- Two washers clamp the inner rings of a bearing pair on which an objective turret turns. One lies above the pair, one below.
- Datum: the axis of the fixed 8 mm screw that passes through them.
- Bearings: bore 8 mm, inner ring 10.6 mm across at its face, outside 16 mm. Outer rings and turret rotate and must not be touched.
- Above: the washer bears on a flat fixed face. The turret's lip, bore 14 mm and 1.6 mm thick, lies on the outer ring and needs at least 0.3 mm to that face.
- Below: the screw's head is 13 mm across, wider than the inner ring.
- Clamping force of the screw's M6 thread: take 3 kN. A tilted ring would spoil the run of the turret.
- Indoors, dry. 240 a year.

Only the inner ring may be clamped, so the outside is 10.5 mm, just under the ring's 10.6 mm. The bore of 8.1 mm slips over the screw.

The upper place sets the thickness: 1.6 mm of lip plus a running gap make 2 mm, which leaves 0.4 mm. Below, the same 2 mm keeps the wide screw head off the outer ring, so one part serves both places.

The face has 35 mm², and 3 kN press on it with 86 MPa. Stainless 303 carries that unhardened and turns cleanly. The washer is turned and parted off from bar. Parting leaves a face that is not quite true, so that face is ground parallel to the other.

CAD program (CadQuery, mm):

```python
"""Turret washer."""

import cadquery as cq

turret_bearing = (8, 10.6, 16, 5)
turret_washer_t = 2
turret_inner_seat = (turret_bearing[0] + 0.1, turret_bearing[1] - 0.1)


def make_ring(inside, outside, height):
    """A flat ring about the z axis, standing on z = 0."""
    return cq.Workplane("XY").circle(outside / 2).circle(inside / 2).extrude(height)


result = make_ring(*turret_inner_seat, turret_washer_t)
```
